Where the power lead leaves the motor, a rubber bush seals and grips it. Your part squeezes that bush.

Measure from the shoulder of the plastic neck it screws onto. The neck's threaded end is 5.4 mm long and 11.2 mm across at the root. It carries three turns of a flat-topped ridge, 0.35 high at 1.25 pitch, on a nominal 12 mm. The shoulder is 14.2 mm across. The bush sits on the neck's end face: 9.8 outside, 4.2 long, tapered at its outer end to 8.2. It has to be shortened by about 15% to grip the 6.5 mm lead.

The housing's top face runs 8.0 mm below the neck's axis, and the part must turn freely over it. Fitters start it by hand and finish with a spanner. It sees hose water and about 85 °C. We make 20,000 motors a year, one each.

Unscrewing a threaded core slows every shot, so the thread is made to strip off instead. Its ridges are only 0.35 mm high, and pushing the warm nut off the core stretches it by 0.35 / 5.65, about 6%. Unfilled PA6 takes that; a glass-filled grade would crack.

The nut is 14.8 mm across, which leaves 0.6 mm over the housing. The first 6.5 mm is a round ring with 28 fine ribs for the fingers. The last 3.5 mm is a hexagon, 12.5 across flats, for the spanner.

Inside, the thread is 5.4 mm deep. Behind it a 10 mm pocket holds the bush and closes in a cone to an 8.4 mm mouth. As the nut tightens, the cone drives the bush against the neck and inward onto the lead. The end wall behind the cone is 1.4 mm thick.

Tightened, the nut stops 0.4 mm short of the shoulder, so some travel is left if the rubber settles.

The model, in CadQuery:

```python
"""Gland nut. Its open end lies at z = 0, 0.4 mm out from the neck's shoulder when tightened; z runs outward along the lead."""

import math
import cadquery as cq

MOULD_DRAFT = 1
EDGE_BREAK = 0.3
GLAND_THREAD, GLAND_PITCH, GLAND_DEPTH, GLAND_FLANK = 12, 1.25, 0.35, 30
GLAND_PLAY, GLAND_RIDGE = 0.05, 0.54  # over the crests, and the ridge's width at half its height
GLAND_TURNS, GLAND_START, GLAND_THREAD_L = 3, 0.9, 5.4  # the start is from the neck's shoulder, the thread's length from the nut's open end
NUT_D, NUT_L, NUT_RING_L, NUT_FLATS, NUT_MOUTH = 14.8, 10, 6.5, 12.5, 8.4
NUT_GAP = 0.4  # to the shoulder, left for tightening
NUT_RIBS, NUT_RIB_H = 28, 0.2
NUT_END = 1.4
BUSH_D = 9.8


def lean(height, degrees):
    """How far a drafted wall leans over its height."""
    return height * math.tan(math.radians(degrees))


def turned(x, y, degrees):
    c, s = math.cos(math.radians(degrees)), math.sin(math.radians(degrees))
    return (x * c - y * s, x * s + y * c)


def gland_ridge(root):
    """The thread's ridge, standing in from the radius of its root. It starts on +x at z = 0."""
    half = lambda height: GLAND_RIDGE / 2 - lean(height - GLAND_DEPTH / 2, GLAND_FLANK)
    section = [(root - height, side * half(height)) for height, side in ((-0.1, -1), (GLAND_DEPTH, -1), (GLAND_DEPTH, 1), (-0.1, 1))]
    turn = (
        cq.Workplane("XZ")
        .polyline(section)
        .close()
        .sweep(cq.Wire.makeHelix(GLAND_PITCH, GLAND_PITCH, root), isFrenet=True)
    )
    ridge = turn
    for k in range(1, GLAND_TURNS):
        ridge = ridge.union(turn.translate((0, 0, k * GLAND_PITCH)))
    return ridge


def nut_bore():
    thread, pocket = GLAND_THREAD / 2, BUSH_D / 2 + 0.1
    taken_up = GLAND_PITCH / 2 - GLAND_RIDGE + lean(GLAND_PLAY, GLAND_FLANK)  # the squeezed bush holds flank against flank
    bore = (
        cq.Workplane("XZ")
        .polyline([(0, 0), (thread, 0), (thread, GLAND_THREAD_L), (pocket, GLAND_THREAD_L), (pocket - 0.05, NUT_L - NUT_END - 0.8),
                   (NUT_MOUTH / 2, NUT_L - NUT_END), (NUT_MOUTH / 2, NUT_L), (0, NUT_L)])
        .close()
        .revolve(360, (0, 0), (0, 1))
        .edges(cq.selectors.BoxSelector((-1, -1, GLAND_THREAD_L - 0.1), (1, 1, GLAND_THREAD_L + 0.1)))
        .fillet(EDGE_BREAK)
    )
    ridge = (
        gland_ridge(thread)
        .rotate((0, 0, 0), (0, 0, 1), 180)
        .translate((0, 0, GLAND_START - NUT_GAP + taken_up))
    )
    return bore.cut(ridge)


def nut_outside():
    crest, root = NUT_D / 2, NUT_D / 2 - NUT_RIB_H
    ribs = [turned(r, 0, (k + step) * 360 / NUT_RIBS) for k in range(NUT_RIBS) for r, step in ((root, 0), (crest, 0.45), (crest, 0.55))]
    shrink = 1 - lean(NUT_RING_L, MOULD_DRAFT) / crest
    hexagon = (
        cq.Workplane("XY", origin=(0, 0, NUT_RING_L))
        .polygon(6, NUT_FLATS / math.cos(math.radians(30)))
        .extrude(NUT_L - NUT_RING_L, taper=MOULD_DRAFT)
        .faces(">Z")
        .edges()
        .chamfer(EDGE_BREAK)
    )
    # the hexagon's corners stay within the ring
    cone = cq.Solid.makeCone(
        root - lean(NUT_L, MOULD_DRAFT), root - lean(2 * NUT_L, MOULD_DRAFT), NUT_L, pnt=cq.Vector(0, 0, NUT_RING_L)
    )
    ring = (
        cq.Workplane("XY")
        .polyline(ribs)
        .close()
        .workplane(offset=NUT_RING_L)
        .polyline([(x * shrink, y * shrink) for x, y in ribs])
        .close()
        .loft(ruled=True)
    )
    return hexagon.intersect(cq.Workplane(obj=cone)).union(ring)


result = nut_outside().cut(nut_bore())
```
